- A vertical M10 screw hangs in the sloping roof of a grinder's housing and raises the roller holder inside. This part gives the screw a level bearing above and below.
- Datum: the roof's outer face on the screw's axis. The roof is 5 mm steel, slopes by 2.7 degrees, rising to the rear, and has a 13 mm hole. On the left it bends down into the side wall; the bend starts 7 mm from the axis and has an outer radius of 10 mm.
- Above: a washer, 30 mm outside and 10.5 inside, lies under the screw's head. Its underside is 2.6 mm above the datum.
- Below: a collar on the screw, 18 mm outside, has its top 6.9 mm under the datum. It needs 0.1 mm of end play and must not touch the roof.
- The screw's shank is 10 mm and is turned by hand, about 21 turns over the full range.
- Load: about 100 N, from a holder of under 10 kg.
- Grit falls on it from outside; 400 a year.

Screw head and collar both need faces square to the screw, and the roof offers neither. A flanged bush, turned from S235 and welded on upright, gives both faces from one part.

The flange is 30 mm across, like the washer it carries, and 1.9 mm thick. Its underside touches the roof at the rear edge only. At the front it stands 30 x tan 2.7° = 1.4 mm off, and the weld fills that wedge. On the left the flange reaches 15 - 7 = 8 mm out over the roof's bend and stands up to 0.7 + 4.0 = 4.7 mm off, too far to weld. The weld therefore runs only where the rim lies over the flat roof, about 62 mm of its 94 mm. With a throat of 1 mm it sees under 5 MPa at 100 N, its offset from the axis included. Machining the slope into the flange would mean a second set-up and a part that fits only one way round.

The spigot is 12.6 mm in diameter, which lets it stand upright in the 13 mm hole. It ends 6.8 mm below the roof's outer face, 0.1 mm above the collar. There it is clear of the roof's underside, and the collar's edge misses the slope by about 1.5 mm. The end ring, 12.6 by 10.2 mm, has 43 mm2 and would see 2.3 MPa at 100 N.

The 10.2 mm bore guides the shank with 0.2 mm of play.

CAD program (FreeCAD, mm):

```python
"""Height seat.

z = 0 is the flange's upper face, 2.6 above the roof's outer face on the screw's axis; y points to the rear.
HOOD_Y, HOOD_H, LIFT_Y, LIFT_SEAT and LIFT_COLLAR_Z are places in the housing, with heights from its underside.
"""

from math import radians, tan
import FreeCAD as App
import Part
from FreeCAD import Vector

HOOD_Y = -465
HOOD_H = 238.5
ROOF_SLOPE = 2.7
LIFT_Y = -372
LIFT_SEAT = 245.5
LIFT_COLLAR_Z = 226
LIFT_SPIGOT = 12.6
LIFT_BORE = 10.2
LIFT_PLAY = 0.1
LIFT_SEAT_D = 30
COLLAR_L = 10

bore, spigot, r = LIFT_BORE / 2, LIFT_SPIGOT / 2, LIFT_SEAT_D / 2
shoulder = HOOD_H + (LIFT_Y + r - HOOD_Y) * tan(radians(ROOF_SLOPE)) - LIFT_SEAT
end = LIFT_COLLAR_Z + COLLAR_L + LIFT_PLAY - LIFT_SEAT

# stands upright; its weld fills the wedge over the sloping roof
seat = Part.makeCylinder(r, -shoulder, Vector(0, 0, shoulder))
seat = seat.fuse(Part.makeCylinder(spigot, shoulder - end, Vector(0, 0, end)))
seat = seat.cut(Part.makeCylinder(bore, -end, Vector(0, 0, end))).removeSplitter()

result = seat
Part.show(result)
```
